A dummy rear-view mirror for a 1:14 dumper, fixed to the driver's side of the bulkhead near its outer edge. Datum: the screw's axis on the panel's face.

- The panel has one hole; a countersunk self-tapping screw, 1.7 mm, stands 3.5 out of it.
- A rim runs upright along the panel's edge. Its inner face is 2.0 outboard, and it is 2.5 high and at least 2 wide. It runs straight up to 2.5 above the datum, then curves inboard.
- A handrail's leg, 2.5 mm thick, stands 5.3 outboard with its axis on the panel's face. From 5.9 above the datum it leans away from the panel.
- It should look like an upright rounded mirror, at full size up to 150 x 260 mm.
- It must not twist when brushed by a hand.
- 300 a year, no tooling.

Head, stalk and foot are printed in resin as one piece, since no tool is allowed and there is only one screw.

The head is 9 x 16.5 mm with round ends, 126 x 231 mm at full size. Its front is sunk 0.4 mm inside a 0.8 mm border, which reads as a frame round the glass. The back edge is rounded by 1 mm.

It stands 5 mm off the panel. The rim is 2.5 mm high, so the head can reach out over it with 2.5 mm to spare, and it stays in front of the handrail's leg.

One screw alone would let it turn. So the stalk is stretched into a foot, 9 mm long, that lies along the rim with 0.05 mm of play. It runs from 7 mm below the screw's axis to 2 mm above it. A foot that ended level with the axis would key the mirror one way only: nothing but the screw's grip would keep its lower end from swinging inboard. With the 2 mm above, the rim stops it both ways, within 1.5 degrees, and the foot still ends 0.5 mm below the rim's curve. The screw cuts its own thread in a 1.3 mm hole, 4.5 mm deep.

The part in CadQuery (millimetres):

```python
"""Mirror. The origin is the vehicle's: the brief's datum lies at (30, 44.5, 94.4); x points out of the panel, y outboard and z up."""

import cadquery as cq

PILOT = 1.3
SLIP = 0.05
BED_HALF = 48.5
DECK_X = (32.5, 112.5)
BULKHEAD_X = (27.5, DECK_X[0])
BULKHEAD_SKIN = 2.5
BULKHEAD_RIM = 2
PANEL_X = BULKHEAD_X[0] + BULKHEAD_SKIN
MIRROR_SCREW = (44.5, 94.4)
MIRROR_Z = 91.2
MIRROR_SIZE = (9, 16.5)


def slot(x, inset):
    """An upright slot of the mirror's outline, 2.5 thick from x outwards."""
    return (
        cq.Workplane("YZ", origin=(x, MIRROR_SCREW[0] + 0.7, MIRROR_Z))
        .slot2D(MIRROR_SIZE[1] - 2 * inset, MIRROR_SIZE[0] - 2 * inset, 90)
        .extrude(2.5)
    )


y, z = MIRROR_SCREW
foot_y = (y - 1.9, BED_HALF - BULKHEAD_RIM - SLIP)

# stalk and foot; it runs past the screw both ways, so the bulkhead's rim keys it both ways
stalk = cq.Workplane("XY", origin=(PANEL_X, foot_y[0], z - 7)).box(
    35.5 - PANEL_X, foot_y[1] - foot_y[0], 9, centered=False
)
pilot = cq.Workplane("YZ", origin=(PANEL_X, y, z)).circle(PILOT / 2).extrude(4.5)

head = (
    slot(35, 0)
    .cut(slot(37.1, 0.8))
    .faces("<X")
    .edges()
    .fillet(1)
    .union(stalk)
    .cut(pilot)
)

result = head
```
